Design the soft finger of a pneumatic gripper for food.

- It curls 90° toward the goods at 1 bar and 30° back under vacuum; limit 1.2 bar, supply down to −0.8 bar.
- It pushes with at least 5 N, 25 mm back from its tip, and carries 0.57 kg when wrapped round goods.
- Free reach is at least 100 mm, within 50 mm width and 35 mm height.
- Datum: the mouth of its metal collar; heights from the gripping plane.
- The collar's pocket is 39.7 × 23.7 mm, centred at 17.25 mm height, 9 mm deep, with corners of 10.1 mm (back) and 5.1 mm (gripping side).
- A rigid insert clamps the root from inside. It is 36.1 × 20.1 mm, with corners of 8.3 mm (back) and 3.3 mm (gripping side). It stops 2 mm short of the pocket's floor, and from the collar's mouth a 30° nose runs on into the finger, narrowing to 32.1 × 16.1 mm. Air enters through it.
- It meets food and pressure washing, and is replaced when worn.
- 1,000 a year, plus spares.

Large bending, food contact and washing point to silicone, here 75 Shore A. It is compression moulded in two halves round one core, which is stripped out through the root.

Six folds at 15 mm pitch take 15° each. They are 12 mm deep with 1.8 mm walls, so the back unfolds while the 2.5 mm gripping wall keeps its length. At 1 bar, an estimated 620 mm² acting 9 mm from that wall gives 0.56 N·m. That is about 9 N at the last rib, 61 mm from the single hinge that I let stand for the folds.

The inside is 34.5 mm wide, and pressure would balloon the gripping face. A 9 mm beam under each crest ties it across, and air passes over the top. Ribs 2 mm high grip the goods, and a solid wedge tip brings the reach to 112 mm.

The root's inward lip is 2.5 mm thick, so the 2 mm gap squeezes it by 20%. A 0.4 mm bead seals the collar's mouth, backed by the insert.

The model, in FreeCAD:

```python
"""Finger."""

import math
import FreeCAD as App
import Part
from FreeCAD import Vector

FOLDS, PITCH, FIRST_CREST = 6, 15, 11
CREST_H, CREST_W, CREST_R = 28.5, 44.5, 13
VALLEY_H, VALLEY_W, VALLEY_R = 16.5, 38.5, 8
CROWN_R, TROUGH_R, EDGE_R = 3.6, 2, 1.5
WALL, GRIP_WALL = 1.8, 2.5  # thin folds unfold, and strip off the core; the gripping wall is the flexure
CHAMBER_W, CHAMBER_R = 34.5, 3  # the inside has straight sides, so each fold's ends are solid and hold back the curl
PASSAGE_SHOULDER, CHAMBER_SHOULDER, CHAMBER_WAIST, SIDE_FLAT = 5.5, 7.5, 18, 1  # round corners under a valley and under a crest
BEAM_TOP, BEAM_FLAT, BEAM_RAMP = 13.5, 0.6, 3  # a beam under each crest spans the width and keeps the gripping rib from ballooning
CRESTS = [FIRST_CREST + PITCH * k for k in range(FOLDS)]
SKIN_STATIONS = [0, 1.4, 2.6, 3.5, 4.1, 4.8, 5.6, 6.4, PITCH / 2]  # from a crest to its valley
CHAMBER_STATIONS = [0, 0.8, 1.3, 1.9, 2.6, 3.4, 4.3, 5.3, 6.4, PITCH / 2]
RIB_H, RIB_FLAT, RIB_RAMP, RIB_LEAD, RIB_INSET = 2, 5, 3, 0.8, 0.6
TIP_LENGTH, TIP_PAD_Z = 26, 3.5
TIP = [
    (8.7, RIB_H, VALLEY_W, 16.4, 7.9, EDGE_R),
    (10, 2.8, VALLEY_W, 15.9, 7.3, EDGE_R),
    (11.3, TIP_PAD_Z, VALLEY_W, 14.8, 6.1, EDGE_R),
    (12.6, TIP_PAD_Z, VALLEY_W, 13.2, 4.5, EDGE_R),
    (14, TIP_PAD_Z, VALLEY_W, 11.6, 3, EDGE_R),
    (16, TIP_PAD_Z, VALLEY_W, 9.9, 1.8, 1.4),
    (18, TIP_PAD_Z, 38.3, 8.5, 1.3, 1.2),
    (20, TIP_PAD_Z, 37.6, 7.4, 1.1, 1),
    (22, TIP_PAD_Z, 36.3, 6.5, 0.9, 0.8),
    (24, TIP_PAD_Z, 34.3, 5.8, 0.7, 0.6),
    (TIP_LENGTH, TIP_PAD_Z, 31.6, 5.2, 0.5, 0.5),
]
ROOT_W, ROOT_Z0, ROOT_Z1 = 40.5, 5, 29.5
ROOT_BACK_R, ROOT_GRIP_R = 10.5, 5.5
NECK_DIP, NECK_RUN, NECK_SWELL = 1.6, 6.5, 4.5
THROAT_SWELL = 3.5
BEAD, BEAD_LENGTH, BEAD_RAMP = 0.4, 1.2, 1.5  # squeezed by 18% between insert and pocket, the bead seals the collar's mouth
SEAT_WALL, UNDERCUT, THROAT_WALL = 1.8, 2, 4.7  # the insert lies in a groove between throat and lip
LIP_FREE, LIP_FITTED, LIP_LEAD = 2.5, 2, 0.5  # the lip seals the air on the pocket's floor, squeezed by 20%
POCKET_INSET = BEAD  # these three are measured inward from the root's outline
PLUG_INSET = POCKET_INSET + SEAT_WALL
LIP_INSET = PLUG_INSET + UNDERCUT
POCKET_DEPTH = 9
ROOT_END = POCKET_DEPTH + LIP_FREE - LIP_FITTED
PLATE_R = 1
NOSE_ANGLE = 30
NOSE_LENGTH = UNDERCUT / math.tan(math.radians(NOSE_ANGLE))
PLATE_TOP = POCKET_DEPTH - LIP_FITTED
ARC = 0.552  # handle length of a Bezier quarter circle


def ease(t):
    t = min(max(t, 0), 1)
    return t * t * (3 - 2 * t)


def mix(a, b, share):
    return a + (b - a) * share


def bezier(points):
    curve = Part.BezierCurve()
    curve.setPoles(points)
    return curve.toShape()


def section(along, bottom, foot, edge, half, waist, shoulder, top):
    """The finger's outline at that distance from the collar: a flat foot, sides that swell to the waist, round shoulders, a flat back."""
    knee, rise = bottom + edge, waist - bottom - edge
    curves = [
        [(foot - edge, bottom), (foot - edge * (1 - ARC), bottom), (foot, knee - edge * ARC), (foot, knee)],
        [(foot, knee), (foot, knee + 0.4 * rise), (half, knee + 0.3 * rise), (half, waist)],
        [(half, waist), (half, mix(waist, top, ARC)), (half - shoulder * (1 - ARC), top), (half - shoulder, top)],
    ]
    right = [[Vector(-along, y, z) for y, z in curve] for curve in curves]
    left = [[Vector(-along, -y, z) for y, z in curve[::-1]] for curve in curves[::-1]]
    return Part.Wire([Part.makeLine(left[-1][-1], right[0][0]), *(bezier(curve) for curve in right),
                      Part.makeLine(right[-1][-1], left[0][0]), *(bezier(curve) for curve in left)])


def loft(rows, ruled=False):
    """A solid through the sections of these rows."""
    return Part.makeLoft([section(*row) for row in rows], True, ruled, False, 8)


def fold_share(off, wall=0):
    """1 on a crest and 0 in a valley: crown arc, straight flank and trough arc; with a wall, the same for the chamber."""
    depth, reach, off = CREST_H - VALLEY_H, PITCH / 2, abs(off)
    drop = depth - CROWN_R - TROUGH_R
    flank = math.atan2(drop, reach) + math.asin((CROWN_R + TROUGH_R) / math.hypot(reach, drop))
    crown, trough = CROWN_R - wall, TROUGH_R + wall
    if off < crown * math.sin(flank):
        return 1 - (crown - math.sqrt(crown**2 - off**2)) / depth
    if off > reach - trough * math.sin(flank):
        return (trough - math.sqrt(trough**2 - (reach - off) ** 2)) / depth
    return 1 - (crown * (1 - math.cos(flank)) + (off - crown * math.sin(flank)) * math.tan(flank)) / depth


def rib_share(off):
    """1 on a rib and 0 in the groove between two."""
    return 1 - ease((abs(off - RIB_LEAD) - RIB_FLAT / 2) / RIB_RAMP)


def fold_row(crest, off):
    back, rib = fold_share(off), rib_share(off)
    half = mix(VALLEY_W, CREST_W, back**2) / 2
    flat = mix(VALLEY_W / 2 - VALLEY_R, CREST_W / 2 - CREST_R, back)
    waist = mix(VALLEY_H - VALLEY_R, CREST_H - CREST_R, back)
    return (crest + off, RIB_H * (1 - rib), VALLEY_W / 2 - RIB_INSET * rib, EDGE_R, half, waist, half - flat, mix(VALLEY_H, CREST_H, back))


def chamber_row(crest, off):
    """The room inside a fold: a low passage under the valley, which rises over the beam into the crest"""
    back, beam = fold_share(off, WALL), 1 - ease((abs(off) - BEAM_FLAT / 2) / BEAM_RAMP)
    floor, half = RIB_H + GRIP_WALL, CHAMBER_W / 2
    return (crest + off, mix(floor, BEAM_TOP, beam), half, CHAMBER_R, half, mix(floor + CHAMBER_R + SIDE_FLAT, CHAMBER_WAIST, back),
            mix(PASSAGE_SHOULDER, CHAMBER_SHOULDER, back), mix(VALLEY_H, CREST_H, back) - WALL)


def both_flanks(stations):
    """One fold, from valley to valley."""
    return [*(-off for off in stations[:0:-1]), *stations]


def closing_row(angle):
    """The passage's round end in the tip"""
    along, floor, half, corner, _, waist, shoulder, top = chamber_row(CRESTS[-1], PITCH / 2)
    run, inset = CHAMBER_R * math.sin(math.radians(angle)), CHAMBER_R * (1 - math.cos(math.radians(angle)))
    return (along + run, floor + inset, half - inset, corner - inset, half - inset, waist, shoulder - inset, top - inset)


def root_row(inset=0, along=0):
    half = ROOT_W / 2 - inset
    return (along, ROOT_Z0 + inset, half, max(ROOT_GRIP_R - inset, EDGE_R), half, ROOT_Z1 - ROOT_BACK_R, ROOT_BACK_R - inset, ROOT_Z1 - inset)


def neck_row(along):
    """From the collar to the first crest: the back narrows and swells into the fold, the foot slopes down to the first rib."""
    root, fold = root_row(NECK_DIP * ease(along / NECK_RUN)), fold_row(FIRST_CREST, 0)
    swell, slope = ease(1 + (along - FIRST_CREST) / NECK_SWELL), ease(along / (FIRST_CREST + RIB_LEAD - RIB_FLAT / 2))
    foot = [mix(a, b, slope) for a, b in zip(root_row()[1:4], fold[1:4])]
    return (along, *foot, *(mix(a, b, swell) for a, b in zip(root[4:], fold[4:])))


def throat_row(share):
    """The room in the neck, where it swells into the first chamber"""
    throat, chamber = root_row(THROAT_WALL, FIRST_CREST - THROAT_SWELL), chamber_row(FIRST_CREST, 0)
    return (mix(throat[0], chamber[0], share), *(mix(a, b, ease(share)) for a, b in zip(throat[1:], chamber[1:])))


def root_outline(x, grow=0):
    """The root's section, grown or shrunk all round."""
    half, low, high = ROOT_W / 2 + grow, ROOT_Z0 - grow, ROOT_Z1 + grow
    back, grip = ROOT_BACK_R + grow, ROOT_GRIP_R + grow
    corners = [
        (half - back, high - back, back, 0),
        (back - half, high - back, back, 90),
        (grip - half, low + grip, grip, 180),
        (half - grip, low + grip, grip, 270),
    ]
    arcs = [[Vector(x, y + r * math.cos(math.radians(a)), z + r * math.sin(math.radians(a))) for a in (start, start + 45, start + 90)]
            for y, z, r, start in corners]
    edges = []
    for arc, following in zip(arcs, arcs[1:] + arcs[:1]):
        edges += [Part.Arc(*arc).toShape(), Part.makeLine(arc[2], following[0])]
    return Part.Wire(edges)


def insert_plug():
    """The outside of the insert's plug, which is also the shape of its groove in the finger"""
    plug = Part.Face(root_outline(0, -PLUG_INSET)).extrude(Vector(PLATE_TOP, 0, 0))
    plug = plug.makeFillet(PLATE_R, [e for e in plug.Edges if e.CenterOfMass.x > PLATE_TOP - 0.01])
    nose = Part.makeLoft([root_outline(0, -PLUG_INSET), root_outline(-NOSE_LENGTH, -LIP_INSET)], True, True)
    return plug.fuse(nose)


def finger_skin():
    rows = [neck_row(FIRST_CREST * k / 10) for k in range(10)]
    rows += [fold_row(crest, off) for crest in CRESTS for off in both_flanks(SKIN_STATIONS)[1:] if crest + off >= FIRST_CREST]
    rows += [(CRESTS[-1] + off, under, width / 2, edge, width / 2, top - r, r, top) for off, under, width, top, r, edge in TIP]
    root = [(0, 0), (0, -BEAD_LENGTH), (POCKET_INSET, -BEAD_LENGTH - BEAD_RAMP), (POCKET_INSET, -ROOT_END)]
    return loft(rows).fuse(loft([root_row(inset, along) for inset, along in root], ruled=True))


def finger_cavity():
    """One chamber under each fold, all open to the throat; then the insert's groove, and the opening in the lip with its lead-in"""
    chamber = loft([chamber_row(0, off) for off in both_flanks(CHAMBER_STATIONS)])
    throat = Part.Face(section(*root_row(THROAT_WALL))).extrude(Vector(THROAT_SWELL - FIRST_CREST, 0, 0))
    lip_start = ROOT_END - LIP_LEAD
    return throat.multiFuse([
        loft([throat_row(k / 4) for k in range(5)]),
        loft([chamber_row(FIRST_CREST, off) for off in CHAMBER_STATIONS]),
        *(chamber.translated(Vector(-crest, 0, 0)) for crest in CRESTS[1:]),
        loft([closing_row(angle) for angle in (0, 20, 40, 60)]),
        insert_plug(),
        Part.Face(root_outline(PLATE_TOP, -LIP_INSET)).extrude(Vector(LIP_FREE - LIP_LEAD, 0, 0)),
        Part.makeLoft([root_outline(lip_start, -LIP_INSET), root_outline(ROOT_END, LIP_LEAD - LIP_INSET)], True, True),
    ])


result = finger_skin().cut(finger_cavity()).removeSplitter()
Part.show(result)
```
